Design the frame that carries both eyes of a robot head and nods with them, 17.5° each way. Datum: the tilt axis midway between the eyes, in mm.

- **Pivot**: a 3 mm axle between bush flanges 13.4 apart.
- **Eyes**, 35.5 either side: each is a ring with a window 11 wide and 20.2 high, open from behind. It pans 30° each way on two upright 2 mm pins, pressed in the ring, which must come free for service.
- **Pan servos**: two, cases 22.8 × 12.2, outputs down, 8.5 either side and 19.5 behind; ears screwed up against axis level. Leads leave the cases' front ends.
- **Tilt rod**: an M2 ball joint, screwed to a face 55 right, 28 behind; its ball stands 4 further out.
- **Up-stop**: a fixed pillar 47 to 55 left and 26 to 35 behind. Its top slopes from 20 below the axis in front to 23.5 at the back, and stops the frame at 20.5°.
- **Camera leads**: one behind each eye, swinging as it pans.

One eye may be pushed back with 50 N. Twenty a year.

The frame joins many small features and stays out of sight, so it is printed in ABS, solid for strength, with its flat top on the bed. The pivots are then reamed in line: 2.97 mm to grip the axle, 2.05 mm for the eye pins to run in.

Both servos hang side by side in one window. A notch in its front edge lets their leads through during fitting.

Each eye sits on a fork with two prongs, 4 mm thick and 6 mm wide, which enter the ring's window with 0.3 mm to spare above and below. The 11.6 mm between the prongs lets the 10 mm pins be driven inward to release the eye, once the camera is off the ring: its socket stands 0.7 mm in their way. This gap is also the way out for the camera's lead, which swings in a 19 mm wide opening of the beam behind. Posts behind the frame and the beam hold the leads by cable ties.

The beam ends in an 8 mm thick lever with an M2 insert on the right, and in a heel that meets the pillar on the left.

CAD program (CadQuery, mm):

```python
"""Tilt cradle."""

import cadquery as cq

PLAY = 0.3  # a side, between printed pieces
UNIT_PLAY = 0.25  # a side, round a bought unit
PRESS = 0.03  # oversize of a pin or bush in its reamed hole; knurls are drawn smooth
RUN = 0.05  # a pin is this much under the reamed hole that it turns in
INSERT_D = {2: 3, 3: 4, 4: 5.6}  # holes of the heat-set inserts, by thread
INSERT_L = {2: 4, 3: 5, 4: 8}
PILOT_D = 1.6  # for tapping screws of 2 and 2.2
TIE_W, TIE_DROP = 5, 4  # waist of a cable tie's post, and how far it lies under the top
EYE_X = 35.5
RING_WINDOW = (11, 20.2)  # its sides meet the fork 5 degrees past the range
STUB_D = 2
STUB_BORE = STUB_D + RUN
FORK_W, FORK_T = 6, 4
FORK_TOP = RING_WINDOW[1] / 2 - PLAY
BEAM_Y, BEAM_T, BEAM_ROOT = 21, 5, 20
LEAD_WAY = 19  # width of the beam's window, in which a camera's lead swings as its eye pans
CAMERA_POST_L = 33  # the cradle's tie post lies far back, so that the pan bends a long span
PAN_POST_L = 11
BLOCK_HALF, BLOCK_END, BLOCK_FRONT, BLOCK_BACK = 25, 13, 5.2, 42.5
CRANK = 14  # horns and pan levers alike, so each pan drive is a parallelogram
PAN_SERVO_X, PAN_SERVO_Y = 8.5, 19.5
LEAD_NOTCH = (12, 2.5)
TILT_LEVER, TILT_LEVER_T = 2 * CRANK, 8
TILT_LEVER_X = 55  # outer face of the tilt lever, which the rod's ball is screwed to
HEEL_X, HEEL_BACK = (-TILT_LEVER_X, TILT_LEVER_T - TILT_LEVER_X), 37  # the cradle's heel meets a pillar of the deck when the eyes look up too far
UPRIGHT_X = 7.5
AXLE_D = 3
BUSH_FLANGE_T = 0.8
LUG_HALF, LUG_R = UPRIGHT_X - BUSH_FLANGE_T - PLAY, 4.4
MICRO = {"length": 22.8, "width": 12.2, "holes": 27.8, "nose": 6.1}
SIDES = (-1, 1)


def block(x, y, z):
    """A box between two values on each axis."""
    return (
        cq.Workplane("XY")
        .box(abs(x[1] - x[0]), abs(y[1] - y[0]), abs(z[1] - z[0]))
        .translate((sum(x) / 2, sum(y) / 2, sum(z) / 2))
    )


def bores(body, mouths, normal, d, depth, lead_in):
    """Flat-bottomed holes, each with a chamfered mouth."""
    inward = cq.Vector(*normal) * -1
    for mouth in mouths:
        point = cq.Vector(*mouth)
        body = body.cut(cq.Workplane(obj=cq.Solid.makeCylinder(d / 2, depth, point, inward)))
        body = body.cut(cq.Workplane(obj=cq.Solid.makeCone(d / 2 + lead_in, d / 2, lead_in, point, inward)))
    return body


def insert_holes(body, mouths, normal, thread):
    return bores(body, mouths, normal, INSERT_D[thread], INSERT_L[thread] + 1.5, 0.3)


def both_halves(right):
    return [*right, *[(-x, y) for x, y in reversed(right)]]


def ear_holes(servo):
    middle = servo["nose"] - servo["length"] / 2
    return [middle + side * servo["holes"] / 2 for side in SIDES]


def tie_post(x, y, top):
    """A tapered post with a waist for a cable tie, and a head that keeps the tie on."""
    waist = TIE_W / 2
    return (
        cq.Workplane("XY", origin=(x, y, FORK_TOP - FORK_T))
        .polyline(both_halves([(waist + top / 4, 0), (waist, top - TIE_DROP - 2), (waist, top - TIE_DROP + 2), (waist + 0.8, top - 1), (waist + 0.8, top)]))
        .close()
        .extrude(FORK_T)
    )


def make_tilt_cradle():
    beam = (BEAM_Y, BEAM_Y + BEAM_T)
    near = PAN_SERVO_Y - MICRO["nose"] - UNIT_PLAY
    window = PAN_SERVO_X + MICRO["width"] / 2 + UNIT_PLAY

    # the frame that both pan servos hang in
    notch = (
        cq.Workplane("XY", origin=(0, near, 0))
        .rect(LEAD_NOTCH[0], 2 * LEAD_NOTCH[1])
        .extrude(FORK_TOP)
        .edges("|Z")
        .fillet(0.8)
    )
    cradle = (
        cq.Workplane("XY")
        .polyline(both_halves([(BLOCK_END, BLOCK_FRONT), (BLOCK_HALF, beam[0]), (BLOCK_HALF, beam[1]), (BLOCK_END + 2, BLOCK_BACK)]))
        .close()
        .extrude(FORK_TOP)
        .cut(block((-window, window), (near, near + MICRO["length"] + 2 * UNIT_PLAY), (0, FORK_TOP)))
        .cut(notch)
    )
    pilots = [(side * PAN_SERVO_X, PAN_SERVO_Y - along, 0) for side in SIDES for along in ear_holes(MICRO)]
    cradle = bores(cradle, pilots, (0, 0, -1), PILOT_D, 7, 0.3)

    # lug on the tilt axis
    lug = (
        cq.Workplane("YZ")
        .polyline([(0, 0), (BLOCK_FRONT, 0), (BLOCK_FRONT, FORK_TOP), (0, FORK_TOP), (-LUG_R + 0.6, 2)])
        .close()
        .extrude(LUG_HALF, both=True)
        .union(cq.Workplane("YZ").circle(LUG_R).extrude(LUG_HALF, both=True))
    )
    cradle = cradle.union(lug)

    for side in SIDES:
        x = side * EYE_X
        fork = (
            cq.Workplane("XY", origin=(x, 0, 0))
            .polyline(both_halves([(FORK_W / 2, 0), (FORK_W / 2, BEAM_Y - 8), (FORK_W, BEAM_Y)]))
            .close()
            .extrude(FORK_TOP, both=True)
            .union(cq.Workplane("XY", origin=(x, 0, 0)).circle(FORK_W / 2).extrude(FORK_TOP, both=True))
        )
        cradle = (
            cradle
            .union(block((side * BEAM_ROOT, side * TILT_LEVER_X), beam, (-FORK_TOP, FORK_TOP)))
            .union(fork)
            .cut(block((x - LEAD_WAY / 2, x + LEAD_WAY / 2), (-FORK_W, beam[1]), (FORK_T - FORK_TOP, FORK_TOP - FORK_T)))  # way of the camera's wires
        )
        for way in SIDES:
            cradle = bores(cradle, [(x, 0, way * FORK_TOP)], (0, 0, way), STUB_BORE, FORK_T, 0.3)

    for side in SIDES:
        cradle = cradle.union(tie_post(side * PAN_SERVO_X, BLOCK_BACK, PAN_POST_L))
        cradle = cradle.union(tie_post(side * EYE_X, beam[1], CAMERA_POST_L))
    cradle = cradle.union(block(HEEL_X, (BEAM_Y, HEEL_BACK), (-FORK_TOP, FORK_TOP)))

    # tilt lever
    lever = (
        cq.Workplane("YZ", origin=(TILT_LEVER_X, 0, 0))
        .polyline([(BEAM_Y, -FORK_TOP), (beam[1], -FORK_TOP), (TILT_LEVER + 4, -2), (TILT_LEVER + 4, FORK_TOP), (BEAM_Y, FORK_TOP)])
        .close()
        .extrude(-TILT_LEVER_T)
    )
    cradle = cradle.union(lever)
    cradle = insert_holes(cradle, [(TILT_LEVER_X, TILT_LEVER, 0)], (1, 0, 0), 2)
    for side in SIDES:
        cradle = bores(cradle, [(side * LUG_HALF, 0, 0)], (side, 0, 0), AXLE_D - PRESS, LUG_HALF, 0.3)
    return cradle


result = make_tilt_cradle()
```
